- Main lengthwise member of a 680 kg orchard sprayer's frame. Two lie side by side, 360 mm between centres.
- All positions are from its front end, which butts against a bumper.
- Axle seats bear on its underside at 354 and 1514 mm.
- Uprights 30 mm square stand on top at 32, 434, 804, 1299, 1514 and 1864 mm.
- Crossmembers 40 mm square meet its inner side at 289, 659, 1266 and 1864 mm.
- It also takes a crossbar on top at 1023.5 mm, a 60 mm plate inside at 1139 mm and, on the left, a steering bracket outside at 156 mm.
- M8 bolts pass vertically through it at 724, 904, 1061 and 1216 mm, each in a steel sleeve of 14 mm outside diameter.
- Worst load: 910 N down through the last upright, 350 mm behind the rear axle seat, times 2.5 on bumps.
- Outdoors, in mud and spray chemicals.
- 400 a year.

The worst moment is over the rear axle seat: 910 N × 350 mm = 319 N·m. Square tube of 40 × 40 × 2.5 in S235 has a section modulus of about 4,200 mm³, so it sees 76 MPa, and 190 on bumps, against a yield of 235.

Square tube also gives each neighbour a flat face to weld to. With corners of radius 4 the flat is 32 mm wide, so a 30 mm upright stands wholly on it, and the crossmembers match its height.

The tube is sawn to 1890 mm, which leaves 6 mm behind the last crossmember for its weld. Four 14 mm holes go straight through top and bottom for the sleeves, which keep the bolts from crushing the walls. They lie between the axles, away from the worst moment. Saw and drill jig are all the tooling it needs, and it is coated with the welded frame. The coat doesn't reach far inside, so through an open end mud and spray would rust it from within. The bumper's weld closes the front end, and a ribbed polyethylene plug for 40 × 40 × 2.5 tube, pressed in after coating, closes the rear.

CAD program (build123d, mm):

```python
"""Rail, about its middle: x runs rearward and z up, so the front end is at x = -945."""

from build123d import *

SIDES = (-1, 1)  # toward the front, toward the rear
TUBE = 40
TUBE_WALL = 2.5
TUBE_R = 4
VENT = 4
RAIL_X0 = -4
RAIL_L = 1890
CRUSH_D = 14
DUCT_T = 2
SLOT_X = 1087
SLOT_W = 95
FOOT_BOLT = 28
FOOT_XS = ((SLOT_X - DUCT_T, -1), (SLOT_X + SLOT_W + DUCT_T, 1))
BATTERY_X = 810
TRAY_BOLT_X = 90


def disc(d, z0, z1, spots=((0, 0),), mode=Mode.ADD):
    add([Solid.make_cylinder(d / 2, z1 - z0, Plane((x, y, z0))) for x, y in spots], mode=mode)


def bore(d, z0, z1, spots=((0, 0),)):
    disc(d, z0, z1, spots, Mode.SUBTRACT)


RAIL_X = RAIL_X0 + RAIL_L / 2
TRAY_BOLT_XS = [BATTERY_X + s * TRAY_BOLT_X for s in SIDES]
FOOT_BOLT_XS = [x + s * FOOT_BOLT for x, s in FOOT_XS]
RAIL_HOLES = [(x - RAIL_X, CRUSH_D) for x in TRAY_BOLT_XS + FOOT_BOLT_XS]
length = RAIL_L
holes = RAIL_HOLES
size = (TUBE, TUBE_WALL, TUBE_R)
vent = False

side, wall, r = size
with BuildPart() as tube:
    with BuildSketch(Plane.YZ):
        RectangleRounded(side, side, r)
        RectangleRounded(side - 2 * wall, side - 2 * wall, r - wall, mode=Mode.SUBTRACT)
    extrude(amount=length / 2, both=True)  # the rear end is plugged after coating
    for x, d in holes:
        bore(d, -side, side, [(x, 0)])
    if vent:
        bore(VENT, -side, 0)

result = tube.part
```
